Between a robot's upper arm and each of its two side covers a seal has to keep out dust and splashes. Taking the elbow axis as origin, z up, the rim's outline wraps a 48 mm radius there and a 41 mm radius at (-64, -139), joined by a full back of 800 mm radius and a hollow front of 250 mm; it is 6.5 mm wide, with bosses of 5.5 mm radius round M4 screws at (-48.5, 0), (19.5, -45), (-87.2, -92.4), (-23.2, -127.8) and (-73, -174.5). The covers stand on feet 1 mm high and 6.3 mm wide, which run from each screw to the nearest edge. Covers come off for service; 800 seals a year.

Hard feet fix the gap at 1 mm, so the seal only has to fill it. Closed-cell EPDM foam, 1.5 mm thick, is squeezed by a third with little force on the plastic cover.

Screw holes are the usual leak. Here the band passes inside every screw: a notch 6.5 mm wide, open to the edge, lets the foot through with 0.1 mm on each side, and 3.2 mm of foam runs round behind it, of which 2.25 mm lies on the casting's boss. Water that follows a screw stays outside the seal.

Elsewhere the band keeps to the rim, 0.2 mm inside its outer edge, so that none shows. The notches also locate the gasket on the cover's feet while it is fitted. Flat foam serves either side of the arm, so one steel-rule die cuts all 800.

The part in CadQuery (millimetres):

```python
"""Arm gasket, drawn flat and unsqueezed: x as on the arm, y for the arm's z. The origin is the shoulder axis, so the elbow axis is at (0, 225)."""

import math
import cadquery as cq

UPPER_ARM = 225  # shoulder axis to elbow axis
COVER_FOOT = 0.9
GASKET = 1.5
GASKET_WEB = 3.2
CLEAR = {3: 3.4, 4: 4.5, 5: 5.5, 6: 6.6, 8: 9}


def polar(r, angle, centre=(0, 0)):
    return centre[0] + r * math.cos(math.radians(angle)), centre[1] + r * math.sin(math.radians(angle))


def bearing_of(a, b):
    return math.degrees(math.atan2(b[1] - a[1], b[0] - a[0]))


def toward(a, b, distance):
    return polar(distance, bearing_of(a, b), a)


RIM = 6.5
BEND, BEND_R, ELBOW_R, ELBOW_AT = (-64, 86), 41, 48, (0, UPPER_ARM)
ARM_BACK_R, ARM_FRONT_R = 800, 250
ARM_SCREWS = [(-48.5, 225), (19.5, 180), (-87.2, 132.6), (-23.2, 97.2), (-73, 50.5)]


def meeting(a, ra, b, rb):
    """Where two circles cross, on the left of the way from a to b."""
    d = math.dist(a, b)
    turn = math.degrees(math.acos((ra * ra + d * d - rb * rb) / (2 * ra * d)))
    return polar(ra, bearing_of(a, b) + turn, a)


def halfway(a, b):
    return (a[0] + b[0]) / 2, (a[1] + b[1]) / 2


back = meeting(ELBOW_AT, ARM_BACK_R - ELBOW_R, BEND, ARM_BACK_R - BEND_R)
front = meeting(ELBOW_AT, ARM_FRONT_R + ELBOW_R, BEND, ARM_FRONT_R + BEND_R)


def bean(by=0):
    """Side view of the upper arm's fork and of its covers: two circles, a full back and a hollow front."""
    b1, b2 = (toward(back, centre, ARM_BACK_R - by) for centre in (ELBOW_AT, BEND))
    f1, f2 = (toward(front, centre, ARM_FRONT_R + by) for centre in (ELBOW_AT, BEND))
    return (
        cq.Workplane("XY")
        .moveTo(*f1)
        .threePointArc(toward(ELBOW_AT, BEND, by - ELBOW_R), b1)
        .threePointArc(toward(back, halfway(b1, b2), ARM_BACK_R - by), b2)
        .threePointArc(toward(BEND, ELBOW_AT, by - BEND_R), f2)
        .threePointArc(toward(front, halfway(f1, f2), ARM_FRONT_R + by), f1)
        .close()
    )


# From each screw toward the nearest edge of the outline
OUTWARD = [
    bearing_of(back, ARM_SCREWS[0]),
    bearing_of(ARM_SCREWS[1], front),
    bearing_of(back, ARM_SCREWS[2]),
    bearing_of(ARM_SCREWS[3], front),
    bearing_of(BEND, ARM_SCREWS[4]),
]

notch = CLEAR[4] + 2 * COVER_FOOT + 0.2

# The opening under a cover: inside the rim and its screw bosses
bosses = cq.Workplane("XY").pushPoints(ARM_SCREWS)
window = bean(RIM).extrude(GASKET)
for spot in ARM_SCREWS:
    window = window.cut(cq.Workplane("XY").center(*spot).circle(notch / 2 + GASKET_WEB).extrude(GASKET))

# It runs inside the cover's feet, so no screw hole passes it
result = bean(0.2).extrude(GASKET).cut(window)
for spot, angle in zip(ARM_SCREWS, OUTWARD):
    slot = (
        cq.Workplane("XY", origin=(*spot, 0))
        .transformed(rotate=(0, 0, angle))
        .center(5, 0)
        .slot2D(10 + notch, notch)
        .extrude(GASKET)
    )
    result = result.cut(slot)
```
